This gear turns the steered wheel of a driverless forklift. It sits on the lower end of an upright gearmotor and drives an external ring gear of 88 teeth, module 3, 20 degree pressure angle, 28 mm wide. The axes are 159 mm apart.

The motor shaft is 20 mm in diameter and 27.5 mm long below a shoulder of 25, with a 6 mm parallel key, 22 long. A 30 mm washer and an M6 screw close the shaft's end. The ring gear's teeth begin 0.5 mm above the shaft's lower end.

Torque at the shaft is 68 N m rated and 135 N m at peak, in both directions, with many small corrections. The teeth run open, with grease. For service the motor is drawn up through a 65 mm hole with the gear still on it. 200 a year.

The centre distance settles the tooth count: 2 × 159 / 3 - 88 = 18. That is just above the 17 at which 20 degree teeth start to be undercut. The tip diameter is 60, so the gear passes the 65 mm hole with 2.5 mm all round.

At peak the tooth force is 135 / 0.027 = 5.0 kN. Over 27 mm of shared width, with a form factor of 0.31, the root sees about 200 MPa. Greased open teeth also wear, so I use 42CrMo4 with induction-hardened teeth. The blank is turned, hobbed and broached, and the bore is ground.

The gear is 28 mm long, half a millimetre more than the shaft seat, so the washer clamps the gear and not the shaft's end. The keyway lies under a tooth, which leaves more than 10 mm of steel above it. The teeth are thinned by 0.15 mm to give backlash.

The model, in CadQuery:

```python
"""Steering pinion."""

import math
import cadquery as cq

MODULE = 3
PINION_TEETH = 18
BACKLASH = 0.15
PINION_BORE = 20
PINION_W = 28


def gear_section(teeth, root_radius):
    """Involute teeth, 20 degrees; one points along +x."""
    pitch = MODULE * teeth / 2
    base, root, tip = pitch * math.cos(math.radians(20)), pitch - 1.25 * MODULE, pitch + MODULE
    involute = lambda r: math.tan(math.acos(min(base / r, 1))) - math.acos(min(base / r, 1))
    half = lambda r: (math.pi * MODULE / 2 - BACKLASH) / (2 * pitch) + involute(pitch) - involute(r)
    spot = lambda r, a: (r * math.cos(a), r * math.sin(a))
    step, middle = 2 * math.pi / teeth, (base + tip) / 2

    # The root fillets touch the radial flanks at foot and the root circle at turn
    foot = math.sqrt((root + root_radius) ** 2 - root_radius**2)
    turn = half(base) + math.asin(root_radius / (root + root_radius))

    section = cq.Workplane("XY").moveTo(*spot(tip, -half(tip)))
    for k in range(teeth):
        a, b = k * step, (k + 1) * step
        section = (
            section.threePointArc(spot(tip, a), spot(tip, a + half(tip)))
            .threePointArc(spot(middle, a + half(middle)), spot(base, a + half(base)))
            .lineTo(*spot(foot, a + half(base)))
            .tangentArcPoint(spot(root, a + turn), relative=False)
            .threePointArc(spot(root, a + step / 2), spot(root, b - turn))
            .tangentArcPoint(spot(foot, b - half(base)), relative=False)
            .lineTo(*spot(base, b - half(base)))
            .threePointArc(spot(middle, b - half(middle)), spot(tip, b - half(tip)))
        )
    return section.close()


KEY_W, KEY_TOP = 6, PINION_BORE / 2 + 2.8  # DIN 6885

keyway = cq.Workplane("XY").box(KEY_TOP, KEY_W, PINION_W, centered=(False, True, False))

pinion = (
    gear_section(PINION_TEETH, 1.4)
    .extrude(PINION_W)
    .faces(">Z")
    .workplane(origin=(0, 0, PINION_W))
    .hole(PINION_BORE)
    .cut(keyway)
)

result = pinion
```
